Between a robot's turning first axis and its shoulder, one part must hold two gearboxes and two motors. From the first axis and the floor, the lower gearbox seats at 196 mm height, with a 244 mm body and sixteen M8 on 264 mm. The shoulder axis runs across, 175 mm ahead and 495 mm up. Its gearbox, 284 mm with sixteen M12 on 304 mm, seats 14 mm right of the middle plane; its motor, with a 130 mm spigot and M12 at ±71 mm, seats 66 mm left. The other motor, with a 110 mm spigot and M8 at ±51 mm, stands upright 145 mm behind, at 310 mm, and drives a 235 mm wheel in oil. Cables rise in a 50 mm tube and leave at the left. A 40 mm stop pin hangs 175 mm ahead from a pivot at 298 mm and swings 15°. The lower arm's dampers, 213 mm from the shoulder axis and 67 to 113 mm right of the middle plane, need a stop each way, just past 150° forward and 90° back from upright. Shoulder torque peaks at 9.2 kN m, tipping at 10 kN m; 400 a year.

Four seats have to keep their places under 9.2 kN m, and between them they close two oil rooms. One sand casting in ductile iron does this without joints between the axes.

A round skirt encloses the lower gearbox and its wheel. At its seat it is about 22 mm thick, enough for the M8 threads. Above it rises a hollow web, 82 mm deep with side walls of 10 and 12 mm, which carries the shoulder ring. The cables pass through that hollow and out by a short neck.

At peak torque each of the sixteen M12 screws has to hold 9,200 / (0.152 × 16) = 3.8 kN by friction. Tipping pulls at most 4 × 10 / (16 × 0.264) = 9.5 kN on an M8 screw.

The stop pin hangs in a 43 × 74 mm pocket, whose lower edge backs it when it has swung. A cast eye on top takes the lifting hook. The gearbox and motor seats are milled; apart from small bosses and holes, the rest stays as cast.

The model, in CadQuery:

```python
"""Frame."""

from math import acos, cos, radians, sin, tan
import cadquery as cq

PITCH = {3: 0.5, 4: 0.7, 5: 0.8, 6: 1, 8: 1.25, 10: 1.5, 12: 1.75, 16: 2}
STOCK = 3  # on the machined faces of castings
SPIGOT_SLIP = 0.1
DRILL_POINT = 140
CENTRE = [(0, 0)]


def polar(r, angle, about=(0, 0)):
    return about[0] + r * cos(radians(angle)), about[1] + r * sin(radians(angle))


def circle_of(d, count, first=0.0, about=(0, 0)):
    return [polar(d / 2, first + 360 * k / count, about) for k in range(count)]


def corners_of(u, v, about=(0, 0)):
    return [(about[0] + i * u, about[1] + j * v) for i, j in ((1, 1), (-1, 1), (-1, -1), (1, -1))]


def shifted(corners, by):
    return [(u + by[0], v + by[1], *r) for u, v, *r in corners]


def sign(side):
    return 1 if side[0] == "+" else -1


SHOULDER = (175, 495)  # axis 2, ahead of axis 1 and above the floor
LARGE_MOTOR_SIDE, LARGE_MOTOR_FLANGE, LARGE_MOTOR_PILOT, LARGE_MOTOR_PITCH = 180, 26, 130, 71  # axis 2
MIDDLE_MOTOR_FLANGE, MIDDLE_MOTOR_PILOT, MIDDLE_MOTOR_PITCH = 14, 110, 51  # axes 1 and 3
MOTOR_SPIGOT = 6
REDUCER_1_BODY, REDUCER_1_FLANGE_TO, REDUCER_1_LENGTH, REDUCER_1_BORE = 244, 33, 82, 54
REDUCER_2_BODY, REDUCER_2_FLANGE, REDUCER_2_FLANGE_FROM, REDUCER_2_FLANGE_TO, REDUCER_2_LENGTH = 284, 325, 72, 94, 124
PLUG_D = 10
PLUG_PITCH = 1
PLUG_COLLAR = 14
GROMMET_BORE, GROMMET_WIDTH = 44, 8
SADDLE_T = 1.5
SADDLE_HOLES = 62
PLAQUE = [(30, 0, 3), (19, 12, 3), (-19, 12, 3), (-30, 0, 3), (-19, -12, 3), (19, -12, 3)]  # cast beside axes 1 to 3, for their direction marks
BASE_TOP = 163
TEETH_MODULE, CENTRE_TEETH, PINION_1_TEETH = 2.5, 92, 24
FRAME_FOOT = BASE_TOP + REDUCER_1_FLANGE_TO
MOTOR_1_AT, MOTOR_1_FACE, MOTOR_2_FACE = (-TEETH_MODULE * (CENTRE_TEETH + PINION_1_TEETH) / 2, 0), 310, 66
ARM_FOOT_FACE = -108
OIL_ROOF, WEB_FLOOR, OUTLET_AT, OUTLET_FACE = 287, 300, (0, 354), 110
FRAME_SEAT, FRAME_SIDES = ARM_FOOT_FACE + REDUCER_2_FLANGE_TO, (-48, 38)
FRAME_SKIRT = [(0, FRAME_FOOT - STOCK), (144, FRAME_FOOT - STOCK), (142, 274, 14), (122, 296, 14), (0, 298)]
SKIRT_ROOM = [(0, 180), (119, 180), (119, 246), (122, 250), (122, 280, 3), (112, OIL_ROOF, 3), (0, OIL_ROOF)]
FRAME_DISC = [(0, FRAME_SIDES[0]), (181, FRAME_SIDES[0], 3), (183, 0), (181, 26, 8), (168, FRAME_SIDES[1], 8), (138, FRAME_SIDES[1], 6), (136, 62, 10), (0, 62)]
DISC_ROOM = [(0, -60), (162, -60), (162, FRAME_SEAT - STOCK), (139, FRAME_SEAT - STOCK), (139, 24, 4), (124, 28, 4), (120, 42, 6), (62, 42), (62, 80), (0, 80)]
MOTOR_2_BOSS = [(0, 30), (13, 30, 4), (16, 46), (0, 46)]  # in the oil room, to keep each of motor 2's screw holes blind
FRAME_WEB = [(-68, 280), (100, 280), (112, 214), (230, 264, 20), (322, 392), (175, 495), (44, 618), (-56, 482, 60)]
FRAME_WEB_ROWS = [(-46, 4), (-42, 0), (24, 0), (36, 12)]  # y, and how far the outline is drawn in
WEB_ROOM = [(-55, WEB_FLOOR, 4), (104, WEB_FLOOR, 4), (104, 330, 6), (44, 368, 90), (4, 432, 90), (-8, 526, 3), (-46, 476, 40)]
OUTLET = [(0, 20), (39, 20), (37, OUTLET_FACE, 5), (0, OUTLET_FACE)]
OUTLET_ROOM = [(0, 0), (31, 0), (30, OUTLET_FACE - GROMMET_WIDTH, 2), (18, OUTLET_FACE - GROMMET_WIDTH), (18, OUTLET_FACE + 5), (0, OUTLET_FACE + 5)]
CHIN_ROWS = [(-54, 6), (-48, 0), (46, 0), (58, 12)]
CHIN = [(100, 290, 14), (114, 212, 14), (226, 260, 16), (252, 300, 16), (175, 330, 16)]
LIFTING_EYE = [(-22, 520), (-12, 664, 36), (120, 664), (120, 520)]
EYE_HOLE = [(2, 578, 3), (4, 646, 20), (66, 646, 3)]
FRAME_CREST = [(140, 660), (150, 691, 6), (196, 691, 6), (206, 660)]
FRAME_NOTCHES = (-10, 76)  # the calibration pockets in the rim
FRAME_LUGS = [[polar(r, a, SHOULDER) + (5,) for r, a in ((172, a0), (232, a0), (232, a1), (172, a1))] for a0, a1 in ((-96, -79.5), (199.5, 212))]
FRAME_RIB, FRAME_RIB_SPAN = [(-40, 290), (-96, 290), (-96, 396, 5), (-40, 396)], (-26, -12)  # it stands on the skirt, and backs the rear lug
GEAR_CASE_ROWS = [(238, 56), (252, 68), (MOTOR_1_FACE + STOCK, 67)]  # z, half width
STOP_PIN_AT = 175
STOP_PIVOT = 298
STOP_SOCKET = (STOP_PIN_AT - 21.5, -37, STOP_PIN_AT + 21.5, 37)
PIVOT_D, PIVOT_LENGTH, PIVOT_AT, PIVOT_FACE = 16, 70, (0, STOP_PIVOT), 210
PIVOT_SEAT = PIVOT_FACE - PIVOT_LENGTH
FRAME_BOLTS = circle_of(264, 16, 11.25)
CASE_2_BOLTS = circle_of(304, 16, 11.25, SHOULDER)
MOTOR_1_BOLTS = corners_of(MIDDLE_MOTOR_PITCH, MIDDLE_MOTOR_PITCH, MOTOR_1_AT)
MOTOR_2_BOLTS = corners_of(LARGE_MOTOR_PITCH, LARGE_MOTOR_PITCH, SHOULDER)
SADDLE_AT, SADDLE_FACE, SADDLE_TURN = (36, 250), -148, -35  # middle, face, turn
SADDLE_BOLTS = circle_of(SADDLE_HOLES, 2, SADDLE_TURN, SADDLE_AT)
SADDLE_PADS = [SADDLE_AT, *SADDLE_BOLTS]
FRAME_PLUGS, FRAME_PLUG_FACE, SKIRT_PLUG, SKIRT_PLUG_FACE = circle_of(218, 2, 90, SHOULDER), 59, [(-20, 272)], 146  # the skirt's plug sets the oil level, half way up the centre wheel
FILL_PLUG, FILL_PLUG_FACE = [(-60, 86)], 300  # fills and vents axis 1
SKIRT_PLAQUE, SKIRT_PLAQUE_FACE, SKIRT_PLAQUE_TURN = (0, 228), 145, -25
SKIRT_HOLE, SKIRT_HOLE_FACE, FRAME_BOSS, FRAME_BOSS_FACE = [(10, 206)], 141, [polar(164, 135, SHOULDER)], 64  # M6 on each side and M8, for the calibration tools
GUIDE_HOLES_1, GUIDE_HOLES_2 = circle_of(264, 2, 67.5) + circle_of(264, 2, 112.5), [polar(173, a, SHOULDER) for a in (40, 105, 160, 310)]  # for guide pins and clamping
CENTRE_SEAL_OUTSIDE, CENTRE_SEAL_WIDTH = 72, 8


def point(axis, at, uv=(0, 0)):
    u, v = uv
    return {"X": (at, u, v), "Y": (u, at, v), "Z": (u, v, at)}[axis]


def across(axis, at):
    """The workplane across an axis."""
    return cq.Workplane({"X": "YZ", "Y": "XZ", "Z": "XY"}[axis], origin=point(axis, at))


def outline(workplane, corners):
    """A polygon; corners with a third number are rounded."""
    runs = []
    for before, corner, after in zip([corners[-1], *corners], corners, [*corners[1:], corners[0]]):
        here = cq.Vector(*corner[:2])
        if len(corner) == 2:
            runs.append([here])
            continue
        back, on = (cq.Vector(*before[:2]) - here).normalized(), (cq.Vector(*after[:2]) - here).normalized()
        half, r = acos(back.dot(on)) / 2, corner[2]
        runs.append([here + back * (r / tan(half)), here + (back + on).normalized() * (r / sin(half) - r), here + on * (r / tan(half))])
    workplane = workplane.moveTo(runs[0][0].x, runs[0][0].y)
    for k, run in enumerate(runs):
        if k:
            workplane = workplane.lineTo(run[0].x, run[0].y)
        if len(run) == 3:
            workplane = workplane.threePointArc((run[1].x, run[1].y), (run[2].x, run[2].y))
    return workplane.close()


def box_corners(box, r=0):
    u0, v0, u1, v1 = box
    return [(u, v, r) if r else (u, v) for u, v in ((u0, v0), (u1, v0), (u1, v1), (u0, v1))]


def square(half, about=(0, 0)):
    return about[0] - half, about[1] - half, about[0] + half, about[1] + half


def inset(corners, by):
    """The same polygon, drawn in all round."""
    points = [cq.Vector(*c[:2]) for c in corners]
    way = 1 if sum(a.cross(b).z for a, b in zip(points, [*points[1:], points[0]])) > 0 else -1
    moved = []
    for before, here, after, corner in zip([points[-1], *points], points, [*points[1:], points[0]], corners):
        m, n = (cq.Vector(0, 0, way).cross(v).normalized() for v in (here - before, after - here))
        new = here + (m + n) * (by / (1 + m.dot(n)))
        moved.append((new.x, new.y, *(max(r - by, 3) for r in corner[2:])))
    return moved


def turned_by(corners, angle):
    c, s = cos(radians(angle)), sin(radians(angle))
    return [(u * c - v * s, u * s + v * c, *r) for u, v, *r in corners]


def along(axis, start, end):
    """The extrusion length from start to end; the XZ workplane faces -Y."""
    return start - end if axis == "Y" else end - start


def extruded(axis, start, end, *polygons):
    workplane = across(axis, start)
    for polygon in polygons:
        workplane = outline(workplane, polygon)
    return workplane.extrude(along(axis, start, end))


def lofted(axis, rows):
    wires = [outline(across(axis, at), corners).val() for at, corners in rows]
    return cq.Workplane(obj=cq.Solid.makeLoft(wires, True))


def revolved(axis, profile, at=CENTRE):
    """A profile of (radius, place along the axis), turned about that axis at each point."""
    plane = {"X": "YX", "Y": "XY", "Z": "XZ"}[axis]
    solids = [outline(cq.Workplane(plane, origin=point(axis, 0, uv)), profile).revolve().val() for uv in at]
    return cq.Workplane("XY").newObject(solids)


def bosses(axis, d, start, end, at=CENTRE):
    return across(axis, start).pushPoints(at).circle(d / 2).extrude(along(axis, start, end))


def seat(side, at, d, top, floor, lead=0):
    """Round recess; lead: chamfer of a fit."""
    up, r = sign(side), d / 2
    over = top + up * 0.5
    mouth = [(r + lead + 0.5, over), (r, top - up * lead)] if lead else [(r, over)]
    return revolved(side[1], [(0, over), *mouth, (r, floor), (0, floor)], at)


def holes(side, at, d, top, depth, pitch=0, point=DRILL_POINT):
    """Tapped if it has a pitch; point: the drill's, where it matters."""
    up, r, core = sign(side), d / 2, (d - pitch) / 2
    over, end = top + up * STOCK, top - up * (depth + 2 * pitch)
    step = [(r, top - up * depth), (core, top - up * depth)] if pitch else []
    return revolved(side[1], [(0, over), (r, over), *step, (core, end), (0, end - up * core / tan(radians(point / 2)))], at)


def tapped(side, at, d, length, head, face):
    """Holes for bolts; head: under the heads; face: where the thread starts."""
    return holes(side, at, d, face, length - abs(head - face) + 2 * PITCH[d], PITCH[d])


def oil_port(side, at, face, depth, sunk=STOCK):
    return [seat(side, at, PLUG_COLLAR + 3, face + sign(side) * sunk, face), holes(side, at, PLUG_D, face, depth, PLUG_PITCH)]


FRAME_CUTS = [
    holes("-Z", GUIDE_HOLES_1, 9, FRAME_FOOT - STOCK, 100), holes("-Y", GUIDE_HOLES_2, 8, FRAME_SIDES[0], 88),
    seat("-Z", CENTRE, 296, FRAME_FOOT - STOCK, FRAME_FOOT),
    seat("-Z", CENTRE, REDUCER_1_BODY, FRAME_FOOT, BASE_TOP + REDUCER_1_LENGTH + 2, 1),
    tapped("-Z", FRAME_BOLTS, 8, 20, FRAME_FOOT - 6.5, FRAME_FOOT),
    seat("-Z", CENTRE, CENTRE_SEAL_OUTSIDE, OIL_ROOF, OIL_ROOF + CENTRE_SEAL_WIDTH, 1),
    extruded("Z", MOTOR_1_FACE, MOTOR_1_FACE + STOCK + 0.5, box_corners((-250, -100, -75, 100), 63 / 2)),
    seat("+Z", [MOTOR_1_AT], MIDDLE_MOTOR_PILOT + SPIGOT_SLIP, MOTOR_1_FACE, MOTOR_1_FACE - MOTOR_SPIGOT - 1, 1),
    tapped("+Z", MOTOR_1_BOLTS, 8, 25, MOTOR_1_FACE + MIDDLE_MOTOR_FLANGE, MOTOR_1_FACE),
    *oil_port("+Z", FILL_PLUG, FILL_PLUG_FACE, 16),
    seat("-Y", [SHOULDER], REDUCER_2_FLANGE + 4, FRAME_SIDES[0] - 3, FRAME_SEAT - STOCK),
    seat("-Y", [SHOULDER], REDUCER_2_FLANGE + 4, FRAME_SEAT - STOCK, FRAME_SEAT),
    seat("-Y", [SHOULDER], REDUCER_2_BODY, FRAME_SEAT, ARM_FOOT_FACE + REDUCER_2_LENGTH + 2, 1),
    tapped("-Y", CASE_2_BOLTS, 12, 40, ARM_FOOT_FACE + REDUCER_2_FLANGE_FROM, FRAME_SEAT),
    seat("-Y", SADDLE_PADS, 26, SADDLE_FACE - STOCK, SADDLE_FACE),
    tapped("-Y", SADDLE_BOLTS, 6, 8, SADDLE_FACE - SADDLE_T, SADDLE_FACE),
    seat("+Y", [OUTLET_AT], GROMMET_BORE, OUTLET_FACE + 1, OUTLET_FACE - GROMMET_WIDTH - 1),
    seat("+Y", [SHOULDER], 262, MOTOR_2_FACE + STOCK, MOTOR_2_FACE),
    seat("+Y", [SHOULDER], LARGE_MOTOR_PILOT + SPIGOT_SLIP, MOTOR_2_FACE, MOTOR_2_FACE - MOTOR_SPIGOT - 1, 1),
    tapped("+Y", MOTOR_2_BOLTS, 12, 45, MOTOR_2_FACE + LARGE_MOTOR_FLANGE, MOTOR_2_FACE),
    *oil_port("+Y", FRAME_PLUGS, FRAME_PLUG_FACE, 20, 4), *oil_port("+Y", SKIRT_PLUG, SKIRT_PLUG_FACE, 28),
    seat("-Y", SKIRT_HOLE, 14, -SKIRT_HOLE_FACE - STOCK, -SKIRT_HOLE_FACE), holes("-Y", SKIRT_HOLE, 6, -SKIRT_HOLE_FACE, 9, PITCH[6]),
    seat("+Y", SKIRT_HOLE, 14, SKIRT_HOLE_FACE + STOCK, SKIRT_HOLE_FACE), holes("+Y", SKIRT_HOLE, 6, SKIRT_HOLE_FACE, 9, PITCH[6]),
    holes("+Y", FRAME_BOSS, 8, FRAME_BOSS_FACE, 16, PITCH[8]),
    holes("+X", [PIVOT_AT], PIVOT_D + 0.1, PIVOT_FACE, PIVOT_LENGTH, point=118), holes("+X", [PIVOT_AT], 12, PIVOT_SEAT, 21, PITCH[12]),
]

eye = (
    extruded("Y", -11, 11, LIFTING_EYE)
    .cut(extruded("Y", -11, 11, EYE_HOLE))
    .edges("not |Y")
    .fillet(2.5)
)
plaque = (
    extruded("Y", SKIRT_PLAQUE_FACE - 10, SKIRT_PLAQUE_FACE, shifted(PLAQUE, SKIRT_PLAQUE))
    .rotate((0, 0, 0), (0, 0, 1), SKIRT_PLAQUE_TURN)
)
frame_casting = (
    revolved("Z", FRAME_SKIRT)
    .union(plaque)
    .union(lofted("Z", [(z, box_corners(square(half, MOTOR_1_AT), 18)) for z, half in GEAR_CASE_ROWS]))
    .union(lofted("Y", [(y, inset(FRAME_WEB, by)) for y, by in FRAME_WEB_ROWS]))
    .union(lofted("Y", [(y, inset(CHIN, by)) for y, by in CHIN_ROWS]))
    .union(revolved("Y", FRAME_DISC, [SHOULDER]))
    .union(extruded("Y", 55, MOTOR_2_FACE + STOCK, box_corners(square(LARGE_MOTOR_SIDE / 2 + 2, SHOULDER), 16)))
    .union(lofted("Y", [(-46, FRAME_CREST), (18, FRAME_CREST), (32, shifted(FRAME_CREST, (0, -18)))]))
    .union(extruded("Y", ARM_FOOT_FACE + 4, FRAME_SIDES[0] + 6, *FRAME_LUGS))
    .union(extruded("X", *FRAME_RIB_SPAN, FRAME_RIB))
    .union(eye)
    .union(bosses("Y", 22, 20, FRAME_BOSS_FACE, FRAME_BOSS))
    .union(bosses("Y", 22, -110, SADDLE_FACE - STOCK, SADDLE_PADS))
    .union(bosses("Z", CENTRE_SEAL_OUTSIDE + 18, OIL_ROOF, WEB_FLOOR + 4))
    .union(revolved("Y", OUTLET, [OUTLET_AT]))
    .union(bosses("Y", 28, 120, SKIRT_PLUG_FACE + 1, SKIRT_PLUG))
    .union(bosses("Z", 26, OIL_ROOF, FILL_PLUG_FACE + 1, FILL_PLUG))
    .cut(extruded("Y", 4, 45, *[shifted(turned_by(box_corners((168, -16, 200, 16), 5), a), SHOULDER) for a in FRAME_NOTCHES]))
    .cut(revolved("Z", SKIRT_ROOM))
    .cut(revolved("Z", [(0, 243.5), (38, 243.5, 8), (38, 320), (0, 320)], [MOTOR_1_AT]))
    .cut(revolved("Y", DISC_ROOM, [SHOULDER]))
    .union(revolved("Y", MOTOR_2_BOSS, MOTOR_2_BOLTS))
    .cut(extruded("Y", -36, 24, WEB_ROOM))
    .cut(bosses("Z", REDUCER_1_BORE, OIL_ROOF, OUTLET_AT[1]))
    .cut(revolved("Y", OUTLET_ROOM, [OUTLET_AT]))
    .cut(extruded("Z", 200, STOP_PIVOT + 25, box_corners(STOP_SOCKET, 18)))
    .cut(bosses("X", 28, PIVOT_FACE, 280, [PIVOT_AT]))
)

cutters = cq.Workplane("XY").newObject([solid for cut in FRAME_CUTS for solid in cut.solids().vals()])
result = frame_casting.cut(cutters)
```
